- Annual quantity: 400,000, four per toy quadcopter.
- It turns a propeller shaft from a motor pinion inside a plastic gearbox with two air inlets over the motor, in rooms that may be damp.
- Datum: rotor axis, gearbox ceiling z 0; mm.
- Shaft: 1.8 knurled seat, entered from below; a 2.5 collar stops the gear at z -0.7.
- Pinion: acetal, 13 teeth, module 0.3, 20°, profile shift +0.25, tip diameter 4.62, teeth thinned 0.04, z -0.7 to -3.7.
- Axes 6.0 apart, up to 0.1 less as moulded.
- Screw bosses leave a free radius of 4.9; the gearbox floor is at z -5.2.
- Torque 1.3 mN m in hover, 2.5 at the motor's current limit; 12,600 to 15,500 rpm.

The centres and module leave 27 teeth for this gear, with a shift of -0.25 to suit the pinion. Its tip diameter is 8.52 mm, inside the screw bosses. I mould it in PA6: nylon on acetal runs more quietly and wears less than either on itself.

Nylon swells when damp, and the centres may come out short, so backlash is the main concern. I thin these teeth by 0.09 mm, which makes 0.13 with the pinion's. Centres 0.1 mm short take 2 x 0.1 x tan 20° = 0.07. Swelling of 1% adds 0.04 mm to the radius and takes another 0.03. About 0.03 mm is left, so the gears still turn freely.

The toothed face is 2.2 mm wide. A 3.8 mm hub below adds 1 mm, so the 1.78 mm bore grips the knurl over 2.9 mm, behind its lead-in. The plain upper face rests on the collar, which sets the height.

CAD program (build123d, mm):

```python
"""Rotor gear."""

import math
from functools import cache
from build123d import *

DRAFT = 1.0
LEAD_IN = 0.3
MODULE = 0.3
GEAR_TEETH = 27
SHIFT = 0.25
ADDENDUM = 0.95
DEDENDUM = 1.5
GEAR_THINNED = 0.09
GEAR_W = 2.2
GEAR_HUB_D = 3.8
GEAR_L = 3.2
GEAR_SEAT_D = 1.8
KNURL_PRESS = 0.02


def lean(height, angle=DRAFT):
    return abs(height) * math.tan(math.radians(angle))


def turned(*profile):
    """A solid of revolution about Z through the points (radius, z)."""
    with BuildPart() as body:
        with BuildSketch(Plane.XZ):
            Polygon(*profile, align=None)
        revolve()
    return body.part


def post(d, root, tip, draft=DRAFT):
    """A drafted boss or core pin from z = root to z = tip, d across at its tip."""
    return turned((0, root), (d / 2 + lean(tip - root, draft), root), (d / 2, tip), (0, tip))


def seat(d, mouth, floor):
    """A straight hole with a lead-in at its mouth."""
    return turned((0, mouth), (d / 2 + LEAD_IN / 2, mouth), (d / 2, mouth + math.copysign(LEAD_IN, floor - mouth)), (d / 2, floor), (0, floor))


def teeth(count, shift, thinned):
    """Involute spur teeth of 20 degrees, the first one on +X."""
    pressure, pitch = math.radians(20), MODULE * count / 2
    base, tip, root = pitch * math.cos(pressure), pitch + MODULE * (ADDENDUM + shift), pitch - MODULE * (DEDENDUM - shift)
    involute = lambda angle: math.tan(angle) - angle
    half = (MODULE * (math.pi / 2 + 2 * shift * math.tan(pressure)) - thinned) / (2 * pitch)
    flank = lambda r: half + involute(pressure) - involute(math.acos(min(base / r, 1)))
    at = lambda r, angle: (r * math.cos(angle), r * math.sin(angle))
    radii, step = [root, *(base + (tip - base) * k / 3 for k in range(4))], 2 * math.pi / count
    with BuildSketch() as outline:
        with BuildLine():
            for a in (k * step for k in range(count)):
                Spline(*[at(r, a - flank(r)) for r in radii])
                ThreePointArc(at(tip, a - flank(tip)), at(tip, a), at(tip, a + flank(tip)))
                Spline(*[at(r, a + flank(r)) for r in radii[::-1]])
                ThreePointArc(at(root, a + flank(root)), at(root, a + step / 2), at(root, a + step - flank(root)))
        make_face()
    return outline.sketch


@cache
def make_rotor_gear():
    """Its upper face is z = 0"""
    with BuildPart() as gear:
        extrude(teeth(GEAR_TEETH, -SHIFT, GEAR_THINNED), amount=GEAR_W, dir=(0, 0, -1))
        add(post(GEAR_HUB_D, -GEAR_W, -GEAR_L))
        add(seat(GEAR_SEAT_D - KNURL_PRESS, 0, -GEAR_L), mode=Mode.SUBTRACT)
    return gear.part


result = make_rotor_gear()
```
